- Joins the yaw and roll motors of a drone's camera gimbal.
- Datum: yaw axis, at the seat of its magnet ring; z down, y rearward.
- Yaw: the ring, 19.0 × 4.2 mm, lies above z 0. A hollow shaft with a 3.53 mm end is pressed in; its bearing ends at z −0.7.
- Roll axis: along y at z 20.5. The rotor's ring, 19.0 × 4.2 mm, reaches back from y 10.4. This link carries the stator (bore 8.6 mm) and two flanged bearings, 7 mm outside, flanges 6.4 mm apart.
- Roll stop: a lug on the roll link, 2.4 mm wide, stands above the roll axis at a radius of 10.3 mm and reaches back to y 13.25. This link must stop it at 40° either way.
- A lid, 19.0 mm across and 0.9 mm thick, is glued into the roll motor's rear. An angle board, 19.6 × 0.8 mm, lies on the motor's floor.
- Fixed studs, 3 mm thick, on a 16 mm radius, 65° either side of the rear, must stop yaw at 35°.
- Hull wall at y 23.8: clear it in every position.
- Wire bundles of 0.8, 0.5 and 0.5 mm pass from shaft to roll motor.
- Knock: 20 N at the roll axis.
- 60,000 a year.

Two motors have to stay square to each other and two bearings need tight seats. Nylon moves with moisture, so I die cast the link in A380 and ream the bearing bore to 6.99 mm and the shaft hole to 3.5 mm.

The top is a 22.2 mm disc, recessed for the yaw ring. An arm drops from its rear to a cup of 22.4 mm. The cup's 19.8 mm bore leaves 0.4 mm round the roll ring, and a post in it carries stator and bearings.

The arm's width does the stopping. At 13 mm it meets a stud 30° off its own centre line, so studs at 65° stop it at 35°.

From behind, the arm is cored to a U with a 1.6 mm web, which saves mass and makes the wire channel. A 2.6 mm hole lets the three bundles through. 20 N at 20.5 mm gives about 12 MPa in the arm. The disc's 1.6 mm floor, between shaft and arm, is weaker: a strip of it 13 mm wide, with no help from the rim, sees about 74 MPa, still under half the yield of 160 MPa.

The cup's rear edge is rounded by 1.2 mm; swinging past the hull wall, it clears by 0.9 mm.

The model, in FreeCAD:

```python
"""Yaw link. The brief's datum lies at (0, YAW_Y, YAW_Z); the axes point the same way, z down and y rearward."""

import math
import FreeCAD as App
import Part
from FreeCAD import Vector

WALL = 1.3  # the usual one of mouldings and die castings
CAST_DRAFT = 2.5
SHUT_OFF = 3.0  # the draft of faces on which a mould's halves meet
YAW_Y = -107.8
GIMBAL_Z = 47.5
YAW_Z = 27.0
ROLL_Y = -97.4
RING_D = 19.0
RING_HIGH = 4.2
CUP_D, CUP_BORE, CUP_MOUTH, CUP_FLOOR, CUP_BACK = 22.4, 19.8, 2.0, 6.4, 10.1
POST_TOP = 1.3
POST_BASE_D = 9.5
LID_D = 17.0
LID_THICK = 0.9
STATOR_BORE, STATOR_BACK, STATOR_PLAY = 8.6, 3.7, 0.04  # the stack is bonded on the post's end, against its shoulder
GIMBAL_BEARING = (4.0, 7.0, 2.5, 8.2, 0.6)  # MF74: bore, outside, width, flange, its thickness
GIMBAL_SEAT, SEAT_LEAD = GIMBAL_BEARING[1] - 0.01, 0.25  # N7
NOSE_HIGH = 0.7
SHAFT_IN = 1.6
SHAFT_HEAD = (5.4, 0.5)
STUB_D = 3.5
STUB_LEAD = 0.1
LINK_HOLE = (4.7, 2.0)  # beside the yaw shaft: distance, diameter
ROLL_STOP = 40.0

XY = App.Placement()


def rectangle(x0, x1, y0, y1, radius=0):
    return [(x0, y0, radius), (x1, y0, radius), (x1, y1, radius), (x0, y1, radius)]


def polar(radius, angle):
    return (radius * math.cos(math.radians(angle)), radius * math.sin(math.radians(angle)))


def lean(depth, draft):
    return depth * math.tan(math.radians(draft))


def outline(corners, z=0.0, inset=0.0):
    """A closed line through rounded corners, at height z, moved inward by inset."""
    points = [Vector(c[0], c[1], z) for c in corners]
    ways = [(b - a).normalize() for a, b in zip(points, points[1:] + points[:1])]
    hand = math.copysign(1, sum(a.x * b.y - a.y * b.x for a, b in zip(points, points[1:] + points[:1])))
    bends = []
    for k, corner in enumerate(corners):
        before, after = ways[k - 1], ways[k]
        turn = math.atan2(before.cross(after).z, before.dot(after))
        left = Vector(-before.y - after.y, before.x + after.x, 0).normalize()
        tip = points[k] + left * (hand * inset / math.cos(turn / 2))
        if len(corner) < 3 or not corner[2]:
            bends.append([tip])
            continue
        radius = max(corner[2] - inset * hand * math.copysign(1, turn), 0.2)
        run, rise = radius * math.tan(abs(turn) / 2), radius / math.cos(turn / 2) - radius
        bends.append([tip - before * run, tip + left * math.copysign(rise, turn), tip + after * run])
    edges = []
    for bend, following in zip(bends, bends[1:] + bends[:1]):
        if len(bend) > 1:
            edges.append(Part.Arc(*bend).toShape())
        edges.append(Part.LineSegment(bend[-1], following[0]).toShape())
    return Part.Wire(edges)


def prism(corners, z0, z1, plane=XY):
    solid = Part.Face(outline(corners, z0)).extrude(Vector(0, 0, z1 - z0))
    return solid.transformed(plane.toMatrix())


def drafted(corners, z0, z1, draft, true_at=None, plane=XY):
    """A prism that narrows from z0 to z1 and has its given size at true_at."""
    true_at = z0 if true_at is None else true_at
    way = math.copysign(1, z1 - z0)
    wires = [outline(corners, z, lean((z - true_at) * way, draft)) for z in (z0, z1)]
    return Part.makeLoft(wires, True, True).transformed(plane.toMatrix())


def peg(at, d, z0, z1, draft, true_at=None, edge=0.0, plane=XY, seam=0):
    """A round boss or core pin that narrows from z0 to z1; edge rounds its narrow end, seam is the angle of its seam line."""
    true_at, way = z0 if true_at is None else true_at, math.copysign(1, z1 - z0)
    low, high = sorted((z0, z1))
    foot = Vector(at[0], at[1], low)
    if draft:
        radii = [d / 2 - lean((z - true_at) * way, draft) for z in (low, high)]
        solid = Part.makeCone(*radii, high - low, foot)
    else:
        solid = Part.makeCylinder(d / 2, high - low, foot)
    if seam:
        solid.rotate(foot, Vector(0, 0, 1), seam)
    if edge:
        solid = solid.makeFillet(edge, [e for e in solid.Edges if abs(e.CenterOfMass.z - z1) < 1e-4])
    return solid.transformed(plane.toMatrix())


def rod(at, d, z0, z1, plane=XY):
    return peg(at, d, z0, z1, 0, plane=plane)


YAW = App.Placement(Vector(0, YAW_Y, YAW_Z), App.Rotation())
ROLL = App.Placement(Vector(0, ROLL_Y, GIMBAL_Z), App.Rotation(Vector(1, 0, 0), 90))
FLEX_HOLE = ((0, -8.2), 2.6)  # in the roll motor's floor
FLOOR_BACK = CUP_FLOOR + WALL


def ring_seat(plane, deep):
    """The recess for a magnet ring, round the nose that bears on the bearing's inner ring."""
    seat = peg((0, 0), RING_D + 0.05, -deep - 1, 0, CAST_DRAFT, 0, plane=plane)
    return seat.cut(peg((0, 0), SHAFT_HEAD[0], 1, -NOSE_HIGH, CAST_DRAFT, -NOSE_HIGH, plane=plane))


def stator_post(plane):
    post = peg((0, 0), POST_BASE_D, -FLOOR_BACK, -STATOR_BACK, 1.5, -CUP_FLOOR, plane=plane)
    return post.fuse(peg((0, 0), STATOR_BORE - STATOR_PLAY, -STATOR_BACK, -POST_TOP, 0.5, plane=plane))


def cup_room(plane):
    room = peg((0, 0), CUP_BORE, 0, -CUP_FLOOR, CAST_DRAFT, -CUP_FLOOR, plane=plane)
    return room.cut(stator_post(plane))


def lid_room(plane):
    ledge = -CUP_BACK + LID_THICK
    return [
        peg((0, 0), LID_D + 2.25, -CUP_BACK - 1, ledge, CAST_DRAFT, ledge, plane=plane, seam=-90),
        peg((0, 0), LID_D + 0.3, -CUP_BACK - 1, -FLOOR_BACK, CAST_DRAFT, -FLOOR_BACK, plane=plane, seam=-90),
    ]


def lead_in(d, wide, z, inward, plane):
    return peg((0, 0), d + 2 * wide, z - inward * 0.1, z + inward * 2 * wide, 45, z, plane=plane)


def bearing_bore(plane):
    return [
        rod((0, 0), GIMBAL_SEAT, -FLOOR_BACK - 0.5, 0, plane),
        lead_in(GIMBAL_SEAT, SEAT_LEAD, -FLOOR_BACK, 1, plane),
        lead_in(GIMBAL_SEAT, SEAT_LEAD, -POST_TOP, -1, plane),
    ]


def flex_hole(plane):
    return rod(*FLEX_HOLE, -FLOOR_BACK - 0.5, -CUP_FLOOR + 0.5, plane)


def shaft_hole(plane):
    return [rod((0, 0), STUB_D, -1, 3, plane), lead_in(STUB_D, STUB_LEAD, -NOSE_HIGH, 1, plane)]


def link_hole(plane, side):
    return rod((0, side * LINK_HOLE[0]), LINK_HOLE[1], -0.5, SHAFT_IN + 0.5, plane)


YAW_LOW, YAW_ARM = YAW_Z - RING_HIGH, 6.5  # the link's top face, as z points down, and half its arm's width
ROLL_LUG = (10.3, 2.4, 1.1, 2.85)  # radius, width, thickness, how far behind the ring's seat it ends
ROLL_FACE = ROLL_Y + CUP_MOUTH
YAW_ARM_FOOT = YAW_Z + SHAFT_IN + 3  # from this level up to the disc the arm's face leans forward


def yaw_link_front():
    """All that lies ahead of the arm's face."""
    low = YAW_LOW - 1
    side_view = [(ROLL_FACE, 80), (ROLL_FACE, YAW_ARM_FOOT), (ROLL_FACE - lean(YAW_ARM_FOOT - low, SHUT_OFF), low), (-140, low), (-140, 80)]
    points = [Vector(-30, y, z) for y, z in side_view]
    return Part.Face(Part.makePolygon(points + points[:1])).extrude(Vector(60, 0, 0))


def yaw_link_rear_room():
    """Behind the roll motor, and the channel up the arm."""
    ledge, floor = lid_room(ROLL)
    channel = drafted(rectangle(-4.8, 4.8, YAW_LOW + 1.6 - GIMBAL_Z, -CUP_D / 2 - 1, 1.5), -CUP_BACK - 1, -CUP_MOUTH - 1.6, CAST_DRAFT, true_at=-CUP_BACK, plane=ROLL)
    slot = drafted(rectangle(-2, 2, -14, -7), -CUP_BACK - 1, -FLOOR_BACK, CAST_DRAFT, true_at=-FLOOR_BACK, plane=ROLL)
    return ledge.multiFuse([floor, channel, slot]).removeSplitter()


def roll_notch():
    """In the rim of the roll motor's cup; the roll link's lug stops at its ends."""
    radius, wide, _, deep = ROLL_LUG
    half = ROLL_STOP + math.degrees(wide / 2 / radius)
    fan = drafted([(0, 0), polar(20, -90 - half), polar(20, -90 + half)], -1, -deep - 0.25, CAST_DRAFT, true_at=-CUP_MOUTH, plane=ROLL)
    return fan.common(peg((0, 0), CUP_D + 0.3, 0, -deep - 1, CAST_DRAFT, -deep, plane=ROLL))


def yaw_link_casting():
    top = YAW_Z + SHAFT_IN
    disc = peg((0, YAW_Y), CUP_D - 0.2, YAW_LOW, top, CAST_DRAFT, edge=0.8, seam=90)
    neck = drafted(rectangle(-6.4, 6.4, -102, ROLL_FACE + 0.5), YAW_LOW, top, CAST_DRAFT)
    barrel = peg((0, 0), CUP_D, -CUP_MOUTH, -CUP_BACK, 0, edge=1.2, plane=ROLL, seam=-90)
    foot = YAW_LOW - GIMBAL_Z
    arm = prism([(YAW_ARM, foot, 1), (8, -6), (-8, -6), (-YAW_ARM, foot, 1)], 0, -CUP_BACK + 1.4, ROLL)
    arm = arm.cut(yaw_link_front())
    link = disc.multiFuse([neck, barrel, arm]).removeSplitter()
    for room in (ring_seat(YAW, RING_HIGH), cup_room(ROLL), roll_notch(), yaw_link_rear_room()):
        link = link.cut(room)
    return link.removeSplitter()


YAW_FLEX_HOLE = (YAW_Z + SHAFT_IN + 1.4, 2.6)  # z and diameter, through the arm

link = yaw_link_casting()
for hole in [*shaft_hole(YAW), link_hole(YAW, -1), *bearing_bore(ROLL), flex_hole(ROLL), rod((0, YAW_FLEX_HOLE[0] - GIMBAL_Z), YAW_FLEX_HOLE[1], -1, -6, ROLL)]:
    link = link.cut(hole)

result = link.removeSplitter()
Part.show(result)
```
